Three of these pins hold the legs on each toy robot, so 300,000 are needed a year. Each is pushed by a child's fingers into a socket, must stay there in play, and should come out again with a firm pull. From the socket's face inward the hole is 3.24 mm wide for 3.6 mm and then opens to 3.9 mm. Outside the face a leg plate 2.4 mm thick, with a 4.5 mm eye or slot, starts 0.3 mm away and must turn and slide freely on the pin without slipping off. With the crank blocked the plate pushes sideways with 28 N. An arm swings past 20 mm from the face.

Fingers are the only tool, so the pin is a snap fit with a good handle, in one acetal moulding.

The plug is 3.2 mm across, flattened to 2.2 mm the other way, and split by a 0.8 mm slit into two legs 1.2 mm thick. Behind the narrow part of the hole a 3.6 mm bead springs out. Its corners at the flats meet the hole first, so each leg bends 0.24 mm on the way in, a strain of 1.5 × 1.2 × 0.24 / 3.85² = 2.9 %, which acetal takes repeatedly. Their tips then move in by about 0.36 mm each and have 0.39 mm, so the slit can't be narrower. The bead's back slopes at 30°, so the pin also comes out; I estimate 21 N, to be tested. Sideways, 28 N at 1.5 mm from the socket bends the plug with about 42 / 1.6 = 26 MPa along the slit; across it the legs bend singly and are weaker, with 42 / 0.81 = 52 MPa, and acetal yields at about 65 MPa. A child may push the pin in at any turn, so the weaker way counts: a 1.2 mm slit would come out with only 12 N, but its 1.0 mm legs would bear 42 / 0.55 = 76 MPa and give way. The sideways load too is to be tested.

A 4.2 mm shank, 3.1 mm long, stops on the socket's face and gives the plate 0.7 mm of end play. The head is 6.8 mm wide where it keeps the plate on, and 10 mm long with eight ribs for the fingers, 8 mm across. It is hollow, so it doesn't sink as it cools.

CAD program (CadQuery, mm):

```python
"""Leg pin. From the shoulder that it is pressed up to: the plug below, the shank and the ribbed head above."""

import math
import cadquery as cq

DRAFT = 0.6

PIN_HEAD, PIN_SHANK, PIN_PLUG = (8, 10), (4.2, 3.1), (3.2, 5.2)
PIN_SEAT, PIN_BEAD, PIN_SLIT, PIN_FLATS, PIN_RAMP = 3.6, 3.6, 0.8, 2.2, 30  # the split plug clicks through its seat, and pulls out with about 21 N; a wider slit weakens its legs, a narrower one stops them closing


def turned(profile):
    """The profile (radius, z) revolved about Z."""
    return cq.Workplane("YZ").polyline(profile).close().revolve(360, (0, 0, 0), (0, 1, 0))


def rod(at, d, z0, z1, draft):
    """A round bar from z0 down to z1, narrowing by the draft."""
    length = z0 - z1
    end = d / 2 - length * math.tan(math.radians(draft))
    return cq.Workplane(obj=cq.Solid.makeCone(d / 2, end, length, cq.Vector(*at, z0), cq.Vector(0, 0, -1)))


def pin_slit():
    return cq.Workplane("XY", origin=(0, 0, -PIN_PLUG[1] - 1)).rect(PIN_SLIT, 6).extrude(PIN_PLUG[1] + 0.9, taper=DRAFT)


plug, neck, top = PIN_PLUG[0] / 2, PIN_SHANK[1], PIN_SHANK[1] + PIN_HEAD[1]
crest = -PIN_SEAT - (PIN_BEAD / 2 - plug) / math.tan(math.radians(PIN_RAMP))

pin = turned([(0, 0), (plug, 0), (plug, -PIN_SEAT), (PIN_BEAD / 2, crest), (PIN_BEAD / 2, crest - 0.2), (plug - 0.25, -PIN_PLUG[1]), (0, -PIN_PLUG[1])])
pin = pin.intersect(cq.Workplane("XY").rect(6, PIN_FLATS).extrude(-PIN_PLUG[1]))
pin = pin.cut(pin_slit())
pin = pin.union(turned([(0, 0), (PIN_SHANK[0] / 2, 0), (PIN_SHANK[0] / 2, neck), (PIN_HEAD[0] / 2 - 0.6, neck), (PIN_HEAD[0] / 2 - 0.5, top), (0, top)]))
rib = rod((0, PIN_HEAD[0] / 2 - 1.3), 2.6, top, neck + 0.6, DRAFT)
for k in range(8):
    pin = pin.union(rib.rotate((0, 0, 0), (0, 0, 1), 45 * k))
pin = pin.cut(rod((0, 0), PIN_HEAD[0] - 3.2, top, neck + 1.4, 1))

result = pin
```
